We need the base of a bench moisture balance: 3,000 a year, 3.45 kg complete, dusty rooms at 10–30 °C. Millimetres: bench z 0, centreline x 0, y rearward.

- M6 feet (±82, −63); glued pads (0, 208), (±68, 198), z 10.
- Weighing cell, 12 wide, z 39: M3 from below, (0, 133/142). M4 overload stops (0, 28/46).
- Cell cover, z 39, x ±14, y 18–150.5, closed to fan air; M3 (±22.5, 85). The cell's lead, 3.4 thick, leaves under it toward −x at y 120.
- Boards, z 39: M3 (−93.5/−34.5, 36.5/123.5), (34.5/97.5, 84.5/111.5).
- Converter, screwed from below: (60, 26.5/65.5).
- Triac, 1.7 A, needs cooling: M3 (51/81, 133).
- At z 19: relay M3 (57/95, 178), rear panel M3 (±69, 209), M4 earths (−20/8, 174/188).
- Housing, 219 inside, stands at z 39: screws from below (±95, 20/140). Its ribs rest on the base's rim, z 41, at x ±60 in front and ±76 behind.
- Rear connectors: x ±66, above z 30.

Spilt water must drain.

Some thirty fixing points at several heights, a triac to cool and four earth leads all meet in this piece. One A380 die casting serves as frame, heat sink and earth plate, and 3,000 a year carries the die. It is powder coated, with masking so that earth contacts stay bare.

Walls are 3 mm, and the bosses taper 3° a side to leave the die. The middle floor's underside lies at z 30. The rear drops to z 10, which meets the pads and lets the relay and panel sit at z 19. The front has a well too. Each well has two 5 mm drains.

The cell's seat is milled, because the cell must stand flat and straight. Shoulders 2 mm high and 12.1 apart guide its 12 mm width, and a recess below leaves 4 mm for the screws to clamp.

A cast kerb rises to z 39 under the cover's edge and keeps the fan's air out. A notch 4 mm deep lets the cell's lead through. The rear wall is cut down to z 30 for the connectors.

CAD program (CadQuery, mm):

```python
"""Base."""

import math
import cadquery as cq

CLEAR = 3.4
PAN_Y = 100


def both(*spots):
    return [(side * x, y) for x, y in spots for side in (-1, 1)]


def tan(degrees):
    return math.tan(math.radians(degrees))


BASE_HALF, BASE_FRONT, BASE_REAR, BASE_RIM = 109, -112, 224, 41
BASE_WALL, LEG_Z, FLOOR_Z, BOSS_Z, WELL_BOSS_Z = 3, 10, 30, 39, 19
BELLY = [(-118, 27), (-37.5, 16.5), (-31, LEG_Z), (-7, LEG_Z), (5, FLOOR_Z), (151, FLOOR_Z), (160, LEG_Z), (232, LEG_Z)]
FEET = both((82, -63))
DRAINS, DRAIN_D = both((30, -19), (30, 184)), 5
FOOT_BOSS_Z = 16
FOOT_BOSS_TOP = 27
HOUSING_SCREWS = both((95, 20), (95, 140))
CELL_Y = 92
CELL_W = 12
FIXED_HOLES = [(0, CELL_Y + y) for y in (41, 50)]
SEAT_W = CELL_W + 0.1
DOWN_STOP = (0, 46)
UP_STOP = (0, 28)
COVER_HALF = 14
COVER_ENDS = (18, 150.5)
COVER_SCREWS = both((22.5, PAN_Y - 15))
CELL_LEAD_Y = 120
MAIN_AT, MAIN_SIZE, POWER_AT, POWER_SIZE, BOARD_EDGE = (-64, 80), (68, 96), (66, 98), (72, 36), 4.5
SUPPLY_AT, SUPPLY_HOLES = (60, 46), 19.5
TRIAC_AT = (66, 133)
TRIAC_HOLES = 15
TRIAC_BOSS_Z = FLOOR_Z - 4
RELAY_AT = (76, 178)
RELAY_HOLES = 19
PANEL_SCREWS = both((69, 209))
PORT_HALF = 66
EARTHS = [(x, y) for x in (8, -20) for y in (174, 188)]


def board_holes(size, at=(0, 0)):
    return [(at[0] + a * (size[0] / 2 - BOARD_EDGE), at[1] + b * (size[1] / 2 - BOARD_EDGE)) for a in (-1, 1) for b in (-1, 1)]


BOARD_SCREWS = board_holes(MAIN_SIZE, MAIN_AT) + board_holes(POWER_SIZE, POWER_AT)
BASE_TAPS = [*BOARD_SCREWS, *COVER_SCREWS]
SUPPLY_SCREWS = [(SUPPLY_AT[0], SUPPLY_AT[1] + side * SUPPLY_HOLES) for side in (-1, 1)]
TRIAC_SCREWS, RELAY_SCREWS = [[(x + side * half, y) for side in (-1, 1)] for (x, y), half in ((TRIAC_AT, TRIAC_HOLES), (RELAY_AT, RELAY_HOLES))]


def pegs(spots, d, z0, z1, draft):
    """Round bosses or cored holes, d across at z0 and narrowing toward z1."""
    length = abs(z1 - z0)
    cone = cq.Solid.makeCone(d / 2, d / 2 - length * tan(draft), length, cq.Vector(0, 0, z0), cq.Vector(0, 0, z1 - z0))
    return cq.Workplane().pushPoints(spots).eachpoint(lambda loc: cone.moved(loc))


def bosses(body, spots, d, z0, z1, draft):
    """Add bosses, with a fillet where they stand free on a wall."""
    low, high = min(z0, z1) + 0.1, max(z0, z1) - 0.1

    def is_root(edge):
        c = edge.Center()
        return edge.IsClosed() and low < c.z < high and any(math.hypot(c.x - x, c.y - y) < 1 for x, y in spots)

    return body.union(pegs(spots, d, z0, z1, draft)).edges().filter(is_root).fillet(0.8)


def bores(body, spots, d):
    return body.cut(cq.Workplane().pushPoints(spots).circle(d / 2).extrude(BASE_RIM))


def plan(x0, x1, y0, y1, r=0):
    """A rectangle with round corners."""
    sketch = cq.Sketch().push([((x0 + x1) / 2, (y0 + y1) / 2)]).rect(x1 - x0, y1 - y0).reset()
    return sketch.vertices().fillet(r).reset() if r else sketch


def prism(outline, z0, z1, draft):
    """The outline at z0, narrowing by the draft toward z1."""
    return cq.Workplane(origin=(0, 0, z0)).placeSketch(outline).extrude(z1 - z0, taper=draft)


def raised(line, d):
    """A side view line of (y, z) corners, moved up by d square to itself."""
    normals = []
    for (y0, z0), (y1, z1) in zip(line, line[1:]):
        length = math.hypot(y1 - y0, z1 - z0)
        normals.append(((z0 - z1) / length, (y1 - y0) / length))
    points = []
    for (y, z), a, b in zip(line, normals[:1] + normals, normals + normals[-1:]):
        k = d / (1 + a[0] * b[0] + a[1] * b[1])
        points.append((y + k * (a[0] + b[0]), z + k * (a[1] + b[1])))
    return points


def below(line, radii):
    """All that lies under a side view line of (y, z) corners."""
    points = [(line[0][0], -60), (line[-1][0], -60), *line[::-1]]
    part = cq.Workplane("YZ", origin=(-200, 0, 0)).polyline(points).close().extrude(400)
    for (y, z), r in zip(line[1:-1], radii):
        part = part.edges(cq.selectors.NearestToPointSelector((0, y, z))).fillet(r)
    return part


def base_body(inset):
    half, front, rear = BASE_HALF - inset, BASE_FRONT + inset, BASE_REAR - inset
    # the sides bend inward from y = 0 in an arc tangent to the straight part
    bend = math.atan2(19, -front)
    radius = -front / math.sin(2 * bend)
    mid_x, mid_y = half - radius * (1 - math.cos(bend)), -radius * math.sin(bend)
    wire = (
        cq.Workplane()
        .moveTo(half, rear)
        .lineTo(-half, rear)
        .lineTo(-half, 0)
        .threePointArc((-mid_x, mid_y), (19 - half, front))
        .lineTo(half - 19, front)
        .threePointArc((mid_x, mid_y), (half, 0))
        .close()
        .val()
    )
    rounded = (
        cq.Sketch()
        .face(wire)
        .vertices(">Y")
        .fillet(30 - inset)
        .reset()
        .vertices("<Y")
        .fillet(16 - inset)
        .reset()
    )
    under = below(raised(BELLY, inset), [5.5 + side * inset for side in (1, -1, -1, 1, 1, -1)])

    def is_bottom_rim(edge):
        c = edge.Center()
        return edge.BoundingBox().zmax < BASE_RIM - 1 and (abs(c.x) > 1 or not BASE_FRONT + 10 < c.y < BASE_REAR - 10)

    body = prism(rounded, BASE_RIM + 0.1 * inset, 0, 1.5).cut(under)
    return body.edges().filter(is_bottom_rim).fillet(4.5 - inset)


def base_port():
    return prism(plan(-PORT_HALF, PORT_HALF, BASE_REAR - 6, BASE_REAR + 1), BASE_RIM + 1, FLOOR_Z, 3)


def base_seat_core():
    core = prism(plan(-6.5, 6.5, FIXED_HOLES[0][1] - 4.5, FIXED_HOLES[1][1] + 4.5, 3), FLOOR_Z - 0.5, BOSS_Z - 4, 4)
    return core.faces(">Z").edges().fillet(0.8)


def cell_kerb():
    """A wall on which the cover closes the cell's room against the fan."""
    x, (y0, y1) = COVER_HALF + 0.8, COVER_ENDS
    return (
        prism(plan(-x - 1.7, x + 1.7, y0 - 1.7, y1 + 1.7, 3), FLOOR_Z + 1, BOSS_Z, 3)
        .cut(prism(plan(1.3 - x, x - 1.3, y0 + 1.3, y1 - 1.3, 1.5), BOSS_Z, FLOOR_Z + 1, 3))
        .cut(prism(plan(-x - 3, 3 - x, CELL_LEAD_Y - 2.2, CELL_LEAD_Y + 2.2), BOSS_Z, BOSS_Z - 4, 3))
    )


cast = False

stock, (near, far) = 0.4 * cast, (FIXED_HOLES[0][1] - 7, FIXED_HOLES[1][1] + 8)
base = (
    base_body(0)
    .cut(base_body(BASE_WALL))
    .cut(base_port())
    .union(prism(plan(-9.5, 9.5, near, far, 2), FLOOR_Z + 1, BASE_RIM, 3))  # seat of the cell, milled
    .cut(prism(plan(stock - SEAT_W / 2, SEAT_W / 2 - stock, near - 2, far + 2), BASE_RIM, BOSS_Z + stock, 6 * cast))
    .cut(prism(plan(-10, 10, COVER_ENDS[1] - 2, far + 2), BASE_RIM, BOSS_Z, 6))
    .cut(base_seat_core())
)
base = bosses(base, [*BASE_TAPS, *HOUSING_SCREWS], 8, FLOOR_Z + 1, BOSS_Z, 3)
base = bosses(base, [UP_STOP], 9, FLOOR_Z + 1, BOSS_Z, 3)
base = bosses(base, [DOWN_STOP], 9, FLOOR_Z + 1, BOSS_Z - 3, 3)
base = bosses(base, [*PANEL_SCREWS, *RELAY_SCREWS, *EARTHS], 8.5, LEG_Z + 1, WELL_BOSS_Z, 3)
base = bosses(base, TRIAC_SCREWS, 8, FLOOR_Z + 1, TRIAC_BOSS_Z, 3)
base = bosses(base, FEET, 12, 21.3, FOOT_BOSS_Z, 3)
base = bosses(base, FEET, 12, 21.3, FOOT_BOSS_TOP, 3)

# the kerb, with a fillet along its foot inside and outside
kerb_x, (kerb_y0, kerb_y1) = COVER_HALF + 0.8, COVER_ENDS
around = cq.selectors.BoxSelector(
    (-kerb_x - 2.3, kerb_y0 - 2.3, FLOOR_Z + 1.1), (kerb_x + 2.3, kerb_y1 + 2.3, FLOOR_Z + BASE_WALL + 0.01)
)
within = cq.selectors.BoxSelector(
    (2.3 - kerb_x, kerb_y0 + 2.3, FLOOR_Z), (kerb_x - 2.3, kerb_y1 - 1.8, BOSS_Z)
)
base = base.union(cell_kerb()).edges(around - within).fillet(0.6)

if cast:
    base = base.cut(pegs(FEET, 4.6, FOOT_BOSS_TOP, FOOT_BOSS_Z, 2))
else:
    base = bores(base, [*BASE_TAPS, *PANEL_SCREWS, *RELAY_SCREWS, *TRIAC_SCREWS], 3)
    base = bores(base, [UP_STOP, DOWN_STOP, *EARTHS], 4)
    base = bores(base, FEET, 6)
    base = bores(base, [*FIXED_HOLES, *SUPPLY_SCREWS, *HOUSING_SCREWS], CLEAR)
    base = bores(base, DRAINS, DRAIN_D)

result = base
```
